A fitter sets a door's closing speed with this valve, using a screwdriver from above. Heights are from the underside of the closer's box, all on the valve's axis.

The housing's top is at 45 mm. Below it are a 10 mm bore down to 35, an M5 × 0.5 thread down to 28 and a 4.5 mm hole down to 22. There the sharp edge of a 2.5 mm port lets oil up from the cylinder. The oil leaves sideways through a 3.4 mm gallery centred at 25.5.

The working gap at the port is only about 0.02 mm and must be easy to set. The valve must also shut fully, stay where it is put while doors slam, and not leak at the top. Pressure below can reach 70 bar. Backed out four turns for filling, it may not rise above the housing.

Each closer has two, so 100,000 a year.

Setting 0.02 mm by screwdriver calls for a slender cone on a fine thread. With a 3° half angle and 0.5 mm pitch, one turn changes the gap by 0.5 × sin 3° = 0.026 mm, so the working setting is about 0.8 of a turn open. Screwed right in, the cone closes on the port's edge.

The cone runs from 2.2 to 3 mm in diameter. The 3 mm stem above it leaves 0.75 mm all round in the 4.5 mm hole.

The 9.9 mm head has a groove 7.6 mm in diameter for a 1.5 mm O-ring. In the 10 mm bore the ring has 1.2 mm of room and is squeezed by 20 per cent. It seals the top, and its friction holds the setting.

The head's top is at 42 mm, so four turns out bring it to about 44. Needle, thread and groove are turned in one holding from 11SMnPb30 bar, which keeps the cone true to the thread. The screwdriver slot is sawn afterwards.

The model, in FreeCAD:

```python
"""Speed valve. z = 0 is the top of its head, 42 above the underside of the closer's box."""

from math import radians, tan
import FreeCAD as App
import Part
from FreeCAD import Vector

VALVE_Z = 42
VALVE_BORE = 10
VALVE_D = 9.9
SLOT_WIDTH = 1.2
SLOT_DEPTH = 1.3
VALVE_HEAD_L, VALVE_GROOVE_AT, VALVE_GROOVE_W, VALVE_GROOVE_D = 6, 2.7, 2.1, 7.6
VALVE_THREAD = 5
VALVE_THREAD_END = 12.5
VALVE_OPEN = 0.4
VALVE_GROOVES = [(VALVE_GROOVE_D, VALVE_GROOVE_AT, VALVE_GROOVE_W), (4.2, VALVE_HEAD_L, 1)]  # O-ring groove, thread relief
STEM_D, NEEDLE_TIP_D, NEEDLE_ANGLE = 3, 2.2, 3
VALVE_SEAT_Z = 22
PORT_D = 2.5


def turned(profile):
    """A solid of revolution about z from (diameter, z) points."""
    points = [Vector(d / 2, 0, z) for d, z in profile]
    face = Part.Face(Part.makePolygon(points + points[:1]))
    return face.revolve(Vector(0, 0, 0), Vector(0, 0, 1), 360)


def valve_profile():
    """(diameter, z) from the needle's tip up; the cone stands VALVE_OPEN above its seat."""
    def cone(d):
        return d, VALVE_SEAT_Z + VALVE_OPEN - VALVE_Z + (d - PORT_D) / 2 / tan(radians(NEEDLE_ANGLE))
    return [cone(NEEDLE_TIP_D), cone(STEM_D), (STEM_D, -VALVE_THREAD_END), (VALVE_THREAD - 0.8, -VALVE_THREAD_END), (VALVE_THREAD, 0.4 - VALVE_THREAD_END),
            (VALVE_THREAD, -VALVE_HEAD_L), (VALVE_D, -VALVE_HEAD_L), (VALVE_D, -0.3), (VALVE_D - 0.6, 0)]


def ring(bore, outside, width):
    return Part.makeCylinder(outside / 2, width).cut(Part.makeCylinder(bore / 2, width))


profile = valve_profile()
valve = turned([(0, profile[0][1]), *profile, (0, 0)])
for d, start, width in VALVE_GROOVES:
    valve = valve.cut(ring(d, VALVE_BORE, width).translated(Vector(0, 0, -start - width)))
valve = valve.cut(Part.makeBox(VALVE_BORE, SLOT_WIDTH, SLOT_DEPTH, Vector(-VALVE_BORE / 2, -SLOT_WIDTH / 2, -SLOT_DEPTH)))

result = valve.removeSplitter()
Part.show(result)
```
